Two vertical guide shafts carry the lifting bars of a laboratory head, and each needs a holder at its lower end, left and right. Datum: shaft axis and the shaft's lower end.

- Hold a 6 mm h6 shaft.
- Mount on a side plate whose inner face is 10.3 mm from the axis. It offers M4 screws, 7.3 mm proud, 8 and 25 mm behind the axis, and between them a 4 mm pin, 5 mm proud, at 16.5 mm; all are 7 mm up.
- Act as the lower stop: a bar arrives with up to 90 N on the more heavily loaded side, on a 2 mm rubber ring. Its bush comes down to 16 mm above the datum.
- Consumables pass 16 mm inboard of the axis, and screw heads 4 mm below the shaft.
- 400 a year, for both sides together.

Both sides should take the same piece. I make the block symmetrical about its mid-height, with screws and pin on that plane, so turning it over changes a right block into a left one.

It is milled from 6061-T6, 17.3 × 42 × 14 mm. The 14 mm height fills the space under the rubber ring and supports the shaft over more than two diameters. The bore is 6.02 mm, and an M3 set screw from the front locks the shaft.

The stop force acts 16.5 mm ahead of the middle of the screws: 90 × 16.5 = 1.5 N m, or about 87 N on screws 17 mm apart. Standing 10.3 mm off the plate, it also pries with 0.9 N m, about 130 N of pull on both screws together. M4 threads 9 mm deep carry this easily. The pin's 4.02 mm hole is reamed, so the pin and not the screws sets the shaft's place. It does not set the shaft's lean: in the plate's 4.5 mm screw holes the block can still turn about the pin by up to 1.7° either way. So the screws are tightened only once the shaft also stands in its upper holder.

The model, in build123d:

```python
"""Shaft block. The shaft stands on z, and z = 0 is the block's mid-height, 7 above the shaft's lower end; the block is turned over for the left side."""

import math
from functools import cache
from build123d import *

HEAVY = 12.7
PITCH = {2: 0.4, 3: 0.5, 4: 0.7, 5: 0.8, 6: 1.0, 10: 1.5}  # ISO metric coarse
POINT = 118  # drill point
UPRIGHT_X = 160
INNER = UPRIGHT_X - HEAVY
DOWEL_D, DOWEL_IN = 4, 5  # the side plate's pin: its diameter, and how far it stands proud
ROD_Y = 260
SHAFT_X = 137
SHAFT_D = 6
BLOCK_X, BLOCK_Y, BLOCK_Z, BLOCK_SCREW_Y = 130, (251, 293), (172, 186), (268, 285)
UP = (0, 0, 1)
FRONT = (0, -1, 0)
RIGHT = (1, 0, 0)


def tan(angle):
    return math.tan(math.radians(angle))


def middle(pair):
    return sum(pair) / 2


def span(pair):
    return pair[1] - pair[0]


def at(point, axis=UP, x_dir=None):
    """A place whose z points along axis."""
    return Plane(point, x_dir=x_dir, z_dir=axis).location


def outline(*corners):
    """A closed outline through corners (u, v) or (u, v, radius), as a sketch."""
    turn = sum(a[0] * b[1] - a[1] * b[0] for a, b in zip(corners, corners[1:] + corners[:1]))
    with BuildSketch() as shape:
        Polygon(*[c[:2] for c in corners[::1 if turn > 0 else -1]], align=None)
        for c in corners:
            if len(c) > 2 and c[2]:
                fillet(shape.vertices().sort_by_distance((c[0], c[1], 0))[0], c[2])
    return shape.sketch


@cache
def turned(*profile):
    """A solid of revolution about z through (radius, z), closed on the axis."""
    with BuildPart() as part:
        revolve(Plane.XZ * outline((0, profile[0][1]), *[p for p in profile if p[0]], (0, profile[-1][1])), Axis.Z)
    return part.part


def cut(tool, places):
    """Takes tool, whose mouth lies at z = 0 and faces +z, out of the part being built at each place."""
    with Locations(*places):
        add(tool, mode=Mode.SUBTRACT)


def drilled(d, depth):
    return turned((d / 2, 0), (d / 2, -depth))


def tapped(m, depth):
    """A blind thread, with its tap drill two pitches deeper."""
    r, floor = (m - PITCH[m]) / 2, depth + 2 * PITCH[m]
    return turned((m / 2, 0), (m / 2, -depth), (r, -depth), (r, -floor), (0, -floor - r / tan(POINT / 2)))


def reamed(d, depth):
    """A blind reamed hole that ends in its drill's point."""
    r = round(d - 0.2, 1) / 2
    return turned((d / 2, 0), (d / 2, -depth), (r, -depth), (0, -depth - r / tan(POINT / 2)))


BLOCK_DOWEL = (middle(BLOCK_SCREW_Y), middle(BLOCK_Z))
DOWEL_HOLE = (DOWEL_D + 0.02, DOWEL_IN + 1)

h, x = span(BLOCK_Z), INNER - SHAFT_X
with BuildPart() as part:
    extrude(outline((BLOCK_X - SHAFT_X, BLOCK_Y[0] - ROD_Y, 3), (x, BLOCK_Y[0] - ROD_Y), (x, BLOCK_Y[1] - ROD_Y), (BLOCK_X - SHAFT_X, BLOCK_Y[1] - ROD_Y, 3)), amount=h / 2, both=True)
    cut(drilled(SHAFT_D + 0.02, h), [(0, 0, h / 2)])
    cut(tapped(4, 9), [at((x, y - ROD_Y, 0), RIGHT) for y in BLOCK_SCREW_Y])
    cut(reamed(*DOWEL_HOLE), [at((x, BLOCK_DOWEL[0] - ROD_Y, 0), RIGHT)])
    cut(drilled(3, ROD_Y - BLOCK_Y[0]), [at((0, BLOCK_Y[0] - ROD_Y, 0), FRONT)])

result = part.part
```
